A drone's front landing leg, folded by hand. Origin: its pivot, 88 mm above the floor; distances run down the leg; mm.

- Standing, it leans 17° toward the body. It folds 107° outward until level.
- Bracket: a metal tongue 5 wide on a 4 mm pin, 14 long, with a 0.5 washer on each side. Its tail reaches 18 down inside the leg, and its outer face, 3.5 outboard of the leg's axis, is the landing stop. Its neck, 8 outboard of the pivot, stops the folded leg.
- Latch: slides 3.5 along the leg, and lies from 0.3 to 4.9 inboard of the axis. Head 8 wide from 15 to 24, tail 4.5 wide to 34, thumb pad on the inner face from 22 to 32, on a rib 3 wide. A 2 mm pin at 28 keeps it in.
- Latch spring: 3.8 across and 12 long, below the tail.
- Foot: a stick-on rubber pad, 10 across and 3 high, flat on the floor.
- Load: 100 N upward.
- 240 a year; mud and rain.

The ground pushes 26 mm inboard of the pivot, so 100 N turns the leg onto its stop with 2.6 N m. Near the tail's tip that is about 150 N on the leg's outer wall. Sintered PA12 takes it, gives a little on impact, and lets me build the latch's guide inside the leg.

The leg is 88.9 mm long from pivot to foot and tapers from 15 x 16 to 13 x 13 mm. Its end is cut at 17°, so the foot lies flat. Two cheeks, 4.2 mm thick, hold the pin. The finished pin holes are 3.92 mm here and 1.95 mm for the latch's pin. Sintering can miss these by 0.2 mm, which would leave a pin loose or far too tight, so the model has both 0.4 mm smaller, at 3.52 and 1.55 mm, and they are reamed to size. Even a hole that comes out 0.2 mm too wide then leaves the reamer 0.2 mm to cut. The slot for the tail is open at the top and on the inner side, since the tail swings in from there, and its outer wall is the face that lands.

The latch enters through a keyhole in the inner face and slides down into its guide. Its spring stands on a 2 mm floor. Below that the leg is hollow, up to 10.4 mm wide, and narrows to 6.5 mm at the end. Loose powder leaves there, and the foot still has a rim to stick to.

Without a drain, rain and mud would gather in the spring's bore and could jam the latch. A 3 mm hole therefore leads from that bore to the recess in the outer face. It is centred 44.7 mm down, so its lowest edge lies 0.2 mm under the spring's floor and no lip holds water back. On the standing leg it falls outward at 17°.

The model, in CadQuery:

```python
"""Front leg. The pivot is at the origin, the foot toward -z; x points outboard."""

import math
import cadquery as cq

ARM_Z = 128  # the height of the axis of the drone's arm above the leg, over the floor
SIDES = (1, -1)
LEG_PIVOT_Z = -40
LEG_LEAN = 17
LEG_TOP = (15, 16)
LEG_FOOT = (13, 13)
LEG_SEAT = 8
LEG_RIM = 0.8
RECESS_W, RECESS_FROM, RECESS_SHARE, LEG_WEB, LEG_BORE, LEG_HOLLOW = 5.5, 20, 0.68, (9.2, 10.8), 6.5, 10.4
LEG_PIN_HOLE = 3.92
FOOT_H = 3
TONGUE_W = 5
TONGUE_PLAY = 0.25
TAIL_L = 18
TAIL_STOP = 3.5
LATCH_X, LATCH_W, LATCH_TAIL_W, LATCH_TIP, LATCH_HEAD, LATCH_TAIL, LATCH_TRAVEL, LATCH_PLAY = (-4.9, -0.3), 8, 4.5, 15, 24, 34, 3.5, (0.15, 0.25)
LATCH_PIN_Z = -28
LATCH_PIN_HOLE = 1.95
REAM = 0.4  # both pin holes are sintered so much smaller, then reamed to the sizes above
LEG_DRAIN_D = 3
THUMB_SPAN = (22, 32)
THUMB_RIB = 3
LEG_SPRING_D, LEG_SPRING_L, LATCH_LIFT = 3.8, 12, LATCH_TIP - LEG_SEAT - 0.2  # the latch goes in from the inner side, so far above its place
WASHER_T = 0.5

length = (ARM_Z + LEG_PIVOT_Z - FOOT_H) / math.cos(math.radians(LEG_LEAN))
slot, cheek = TONGUE_W / 2 + TONGUE_PLAY, LEG_TOP[0] / 2 - LEG_RIM


def section(size, z):
    """The leg's rounded outline at height z."""
    return cq.Sketch().rect(*size).vertices().fillet(1.2).moved(cq.Location(cq.Vector(0, 0, z)))


leg = cq.Workplane("XY").placeSketch(section(LEG_TOP, -LEG_SEAT), section(LEG_FOOT, -length - 4)).loft()
floor = (
    cq.Workplane("XY")
    .box(60, 60, 30, centered=(True, True, False))
    .translate((0, 0, -30))
    .rotate((0, 0, 0), (0, 1, 0), -LEG_LEAN)
    .translate((0, 0, -length))
)
leg = leg.cut(floor)

for side in SIDES:
    leg = leg.union(
        cq.Workplane("XZ", origin=(0, side * (TONGUE_W / 2 + WASHER_T), 0))
        .moveTo(-cheek, -LEG_SEAT)
        .lineTo(cheek, -LEG_SEAT)
        .lineTo(cheek, 0)
        .threePointArc((0, cheek), (-cheek, 0))
        .close()
        .extrude(-side * (LEG_TOP[1] / 2 - LEG_RIM - TONGUE_W / 2 - WASHER_T))
    )

long = RECESS_SHARE * length - RECESS_FROM
for turn, web in ((0, LEG_WEB[0]), (90, LEG_WEB[1]), (270, LEG_WEB[1])):
    leg = leg.cut(
        cq.Workplane("XY")
        .box(6, RECESS_W, long, centered=(False, True, True))
        .edges("|X")
        .fillet(2)
        .translate((web / 2, 0, -RECESS_FROM - long / 2))
        .rotate((0, 0, 0), (0, 0, 1), turn)
    )

# the tail swings in from the inner side, and meets the outer wall
swing = TAIL_L + 0.5
stop_z = math.sqrt(swing**2 - TAIL_STOP**2)
leg = leg.cut(
    cq.Workplane("XZ")
    .moveTo(TAIL_STOP, -stop_z)
    .lineTo(TAIL_STOP, stop_z)
    .threePointArc((-swing, 0), (TAIL_STOP, -stop_z))
    .close()
    .extrude(slot, both=True)
)

(fore, side), spare, (inner, outer) = LATCH_PLAY, LATCH_TRAVEL + 0.5, LATCH_X  # the latch's guide, its way in and the spring's bore
guide = [(inner - fore, LATCH_W, LATCH_HEAD + spare), (inner - fore, LATCH_TAIL_W, LATCH_TAIL + spare), (-LEG_TOP[0], THUMB_RIB, THUMB_SPAN[1] + LATCH_TRAVEL)]
keyhole = [(-LEG_TOP[0], wide, end - LATCH_LIFT + side) for wide, end in ((LATCH_W, LATCH_HEAD), (LATCH_TAIL_W, LATCH_TAIL))]
for x, wide, end in guide + keyhole:
    leg = leg.cut(
        cq.Workplane("XY", origin=(x, 0, -end))
        .box(outer + fore - x, wide + 2 * side, end - LEG_SEAT, centered=(False, True, False))
    )

middle = sum(LATCH_X) / 2
seat = -LATCH_TAIL - LEG_SPRING_L
leg = leg.cut(cq.Workplane("XY", origin=(middle, 0, seat)).circle((LEG_SPRING_D + 0.5) / 2).extrude(-LEG_SEAT - seat))
leg = leg.cut(cq.Workplane("XY", origin=(0, 0, -length - 4)).circle(LEG_BORE / 2).extrude(seat - 2 + length + 4))

drain = seat + LEG_DRAIN_D / 2 - 0.2  # cuts just under the spring's floor, so that no lip holds water back
leg = leg.cut(cq.Workplane("YZ", origin=(middle, 0, drain)).circle(LEG_DRAIN_D / 2).extrude(10 - middle))

high, low, taper = -RECESS_SHARE * length - 1, 3 - length, (LEG_HOLLOW - LEG_BORE) / 2  # below the recesses the bore widens
leg = leg.cut(
    cq.Workplane("XZ")
    .polyline([(0, high), (LEG_BORE / 2, high), (LEG_HOLLOW / 2, high - taper), (LEG_HOLLOW / 2, low + taper), (LEG_BORE / 2, low), (0, low)])
    .close()
    .revolve(360, (0, 0, 0), (0, 1, 0))
)

leg = leg.cut(cq.Workplane("XZ").circle((LEG_PIN_HOLE - REAM) / 2).extrude(10, both=True))
leg = leg.cut(cq.Workplane("YZ", origin=(outer, 0, LATCH_PIN_Z)).circle((LATCH_PIN_HOLE - REAM) / 2).extrude(10 - outer))

result = leg
```
